This is the top cover of a children's floor robot, over a lit 8 × 8 dot picture. Sizes are in mm; x and y run from the body's upright axis, with the front toward −y, and heights from the tray below.

- Recess: a D of radius 55.6, rear side at y 5.8, rear corners of radius 9.8. Rim at 12.5, eight ledges at 9.9.
- Tray: 2.6 holes at (±42, −24), reached from below. Feet 1.5 thick lie on it with the same holes at (±17, 0).
- Circuit board, carried by the cover: top at 4.5, 2.5 holes at (±33, −9) and (±24, −40).
- Light grid: 36.4 square, centred at (0, −31.3), top at 10.96.
- Push caps: 15 across at (±45, −4.4). Their 17 flanges, tops at 9.7, have 1.8 notches at radius 8.8: left cap at 150° and 270°, right cap at 0° and 180°.
- Load: 110 N downward; drops from 850.
- Nothing but the caps and the light shows on top.
- 50,000 a year.

The cover must pass light and take 110 N, so I mould it in translucent polycarbonate, 2.2 mm thick. It has about 0.2 mm of play round its edge, its top sits 0.3 mm below the rim, and the ledges back it from 0.1 mm underneath.

Over the dots I thin it to 1.2 mm. The 1 mm recess this leaves also locates the light grid, which backs the thin skin.

All fixings hang underneath. Four bosses reach the tray and the two feet, and four shorter ones carry the circuit board. Their pilot holes stop 1.7 mm below the top face, so no screw shows.

The cap holes are 15.4 mm, smaller than the flanges, so the caps can't come out. Small pins beside each hole enter the flange notches. They stop the caps turning, and because the two pairs are spaced differently, the caps can't be swapped. The 110 N push remains to be tested.

CAD program (FreeCAD, mm):

```python
"""Deck panel. Z is up, and the tray lies at z = 63, not at 0; x and y run from the body's axis."""

import math
import FreeCAD as App
import Part
from FreeCAD import Vector

WALL = 2.2
DRAFT = 1  # upright walls lean to leave the mould
LOW_DRAFT = 0.75  # on the tall walls
FIT_DRAFT = 0.6
PLAY = 0.2
SCREW_D = 2.3  # thread-forming
PILOT_D = 1.8
SMALL_PILOT_D = 1.6
SMALL_BOSS_D = 4.4
DECK_R = 57.5
DECK_BACK = 7.7
DECK_CORNER = 11.7
DECK_RIM = 1.9
TRAY_TOP = 63
PANEL_TOP = 75.2
PANEL_SKIN = 1.2  # over the light dots
PANEL_FRONT_SCREWS = [(-42, -24), (42, -24)]
BUTTON_X, BUTTON_Y = 45, -4.4
BUTTON_D = 15
BUTTON_FLANGE_D = 17
PLAY_KEYS, PAUSE_KEYS, KEY_D = (150, 270), (0, 180), 1.4
DOTS_Y = -31.3
GRID_W = 36.4
GUIDE_X = 17
GUIDE_FOOT_T = 1.5
DISPLAY_TOP = 67.5
DISPLAY_SCREWS = [(-33, -9), (33, -9), (-24, -40), (24, -40)]


def lean(height, angle=DRAFT):
    """How far a drafted wall leans over that height."""
    return abs(height) * math.tan(math.radians(angle))


def polar(radius, angle, centre=(0, 0)):
    return centre[0] + radius * math.cos(math.radians(angle)), centre[1] + radius * math.sin(math.radians(angle))


PANEL_FOOT = PANEL_TOP - WALL
BUTTONS = [(-BUTTON_X, BUTTON_Y), (BUTTON_X, BUTTON_Y)]
GUIDE_SCREWS = [(-GUIDE_X, 0), (GUIDE_X, 0)]


def bosses(places, d, root, tip, angle=DRAFT):
    """Drafted rounds, d across at their tips."""
    radii = [d / 2 + lean(tip - root, angle), d / 2]
    if tip < root:
        radii.reverse()
    return [Part.makeCone(*radii, abs(tip - root), Vector(x, y, min(root, tip))) for x, y in places]


def bores(places, d, start, end):
    return [Part.makeCylinder(d / 2, abs(end - start), Vector(x, y, min(start, end))) for x, y in places]


def pilots(places, mouth, floor, d=PILOT_D):
    """Cored holes, d across half way down, with a lead-in at the mouth."""
    taper = lean(floor - mouth, FIT_DRAFT)
    holes = bosses(places, d - taper, mouth, floor, FIT_DRAFT)
    lead_ins = bosses(places, d + taper - 0.02, mouth, mouth + math.copysign(0.4, floor - mouth), 35)
    return holes + lead_ins


def oblong(length, width, corner, at, z):
    x, y = length / 2 - corner, width / 2 - corner
    arcs = []
    for dx, dy, start in ((x, y, 0), (-x, y, 90), (-x, -y, 180), (x, -y, 270)):
        centre = (at[0] + dx, at[1] + dy)
        arcs.append([Vector(*polar(corner, start + turn, centre), z) for turn in (0, 45, 90)])
    edges = []
    for arc, following in zip(arcs, arcs[1:] + arcs[:1]):
        edges.append(Part.Arc(*arc).toShape())
        edges.append(Part.LineSegment(arc[2], following[0]).toShape())
    return Part.Wire(edges)


def deck_outline(grow, z):
    radius = DECK_R + grow
    back = DECK_BACK + grow
    corner = DECK_CORNER + grow
    # centre of the right corner, whose round touches the back and the large arc
    y = back - corner
    x = math.sqrt((radius - corner) ** 2 - y ** 2)
    angle = math.degrees(math.atan2(y, x))
    back_left, back_right = Vector(-x, back, z), Vector(x, back, z)
    right = Vector(*polar(radius, angle), z)
    left = Vector(*polar(radius, 180 - angle), z)
    right_mid = Vector(*polar(corner, (90 + angle) / 2, (x, y)), z)
    left_mid = Vector(*polar(corner, (270 - angle) / 2, (-x, y)), z)
    return Part.Wire([
        Part.LineSegment(back_left, back_right).toShape(),
        Part.Arc(back_right, right_mid, right).toShape(),
        Part.Arc(right, Vector(0, -radius, z), left).toShape(),
        Part.Arc(left, left_mid, back_left).toShape(),
    ])


def edges_at(shape, z):
    return [e for e in shape.Edges if all(abs(v.Z - z) < 1e-3 for v in e.Vertexes)]


def button_keys(at, angles):
    return [polar(BUTTON_FLANGE_D / 2 + 0.3, angle, at) for angle in angles]


grow = -DECK_RIM - PLAY
panel = Part.makeLoft([deck_outline(grow, PANEL_FOOT), deck_outline(grow - lean(WALL), PANEL_TOP)], True, True)
panel = panel.makeFillet(0.3, edges_at(panel, PANEL_TOP))
panel = panel.cut(bores(BUTTONS, BUTTON_D + 2 * PLAY, PANEL_FOOT, PANEL_TOP))

# underside
grid_w = GRID_W + PLAY
grid_top = PANEL_TOP - PANEL_SKIN
grid_lean = lean(grid_top - PANEL_FOOT, 3)
grid = Part.makeLoft([
    oblong(grid_w, grid_w, 1.5, (0, DOTS_Y), PANEL_FOOT),
    oblong(grid_w - 2 * grid_lean, grid_w - 2 * grid_lean, 1.5 - grid_lean, (0, DOTS_Y), grid_top),
], True, True)
panel = panel.cut(grid)
for places, foot in ((PANEL_FRONT_SCREWS, TRAY_TOP), (GUIDE_SCREWS, TRAY_TOP + GUIDE_FOOT_T)):
    panel = panel.fuse(bosses(places, 2 * SCREW_D, PANEL_FOOT, foot, LOW_DRAFT))
    panel = panel.cut(pilots(places, foot, PANEL_FOOT + 0.5))
panel = panel.fuse(bosses(DISPLAY_SCREWS, SMALL_BOSS_D, PANEL_FOOT, DISPLAY_TOP, LOW_DRAFT))
panel = panel.cut(pilots(DISPLAY_SCREWS, DISPLAY_TOP, PANEL_FOOT + 0.5, SMALL_PILOT_D))
keys = button_keys(BUTTONS[0], PLAY_KEYS) + button_keys(BUTTONS[1], PAUSE_KEYS)
panel = panel.fuse(bosses(keys, KEY_D, PANEL_FOOT, PANEL_FOOT - WALL, 2))

result = panel.removeSplitter()
Part.show(result)
```
